Inside a drone's docking station, a charging contact sits at the front end of a long horizontal arm. This post holds the arm up at its rear end.

Take the top face of the steel cross beam below as zero height. That face is 40 mm wide. The beam is a square tube with 2 mm walls, welded down at both ends with a free span of 820 mm, and the post stands 232 mm from one end of that span.

- The arm is a 30 mm square steel tube. Its underside is 138.5 mm above the beam, and its rear end is flush with the post's rear face.
- The contact is about 650 mm ahead of the post. Arm and contact weigh 1.4 kg.
- The arriving aircraft pushes the contact backward along the arm with 40 N. If it jams, the push can reach 550 N before the drive's safety coupling lets go.
- The contact may move by no more than 1 mm, because its pads are small.
- Both neighbours are welded to the post, and all are painted together.

The station is built 100 times a year.

The post has to be stiff rather than strong, and to weld to steel at both ends. I saw it from 30 × 30 × 2 square tube in S235, the same width as the arm, so the faces line up for the welds. It also leaves 5 mm of the 40 mm beam free on each side for a fillet.

A jam pushes with 550 N at the arm's axis, 153 mm above the beam. That is 84 N m on a section modulus of 1,960 mm³, or 43 MPa. The top moves by about 0.1 mm, and its tilt lifts the contact by about 0.7 mm. The beam below twists too and adds about 1.2 mm, so a jam at the full 550 N moves the contact by about 1.9 mm and breaks the 1 mm limit by 0.9 mm. A stiffer post can't cure that, as the beam alone takes more than 1 mm. So I ask the drive's designer to limit the motor's torque to 0.9 N m while it pushes the aircraft in. The coupling lets go at 2 N m, which gives the 550 N, so 0.9 N m gives about 250 N. With that limit a jam moves the contact by 1.9 × 250 / 550 = 0.9 mm. That push still covers the contact's 40 N and the 100 N or so that it takes to squeeze the seal of the drawer that carries the aircraft. The usual 40 N moves the contact by little more than 0.1 mm. If the limit ever fails, the coupling still lets go only at 550 N. The post bears that, but the contact then moves by 1.9 mm.

The weight of arm and contact bends the post forward with about 5 N m. That tilts it by 0.0001 rad, which lowers the contact by less than 0.1 mm.

Both ends are square cuts at 138.5 mm and there are no holes. The post is powder coated with the frame.

CAD program (CadQuery, mm):

```python
"""Boom post."""

import cadquery as cq

WALL = 2
TUBE = 40
BEAM_Z = (212, 312)
DECK_Z = 372
BOOM_TUBE = 30
SKID_X = 240
SKID_Z = 37
LEG_TOP, PADS_AT = (88, 0, 272), 165  # the charging adapter on the right leg

STRUT = (cq.Vector(SKID_X, 0, SKID_Z) - cq.Vector(*LEG_TOP)).normalized()
BOOM_AT_Z = DECK_Z + LEG_TOP[2] + STRUT.z * PADS_AT
length = BOOM_AT_Z - BOOM_TUBE / 2 - BEAM_Z[1] - TUBE

result = (
    cq.Workplane("XY")
    .rect(BOOM_TUBE, BOOM_TUBE)
    .extrude(length)
    .edges("|Z")
    .fillet(WALL)
    .cut(cq.Workplane("XY").rect(BOOM_TUBE - 2 * WALL, BOOM_TUBE - 2 * WALL).extrude(length))
)
```
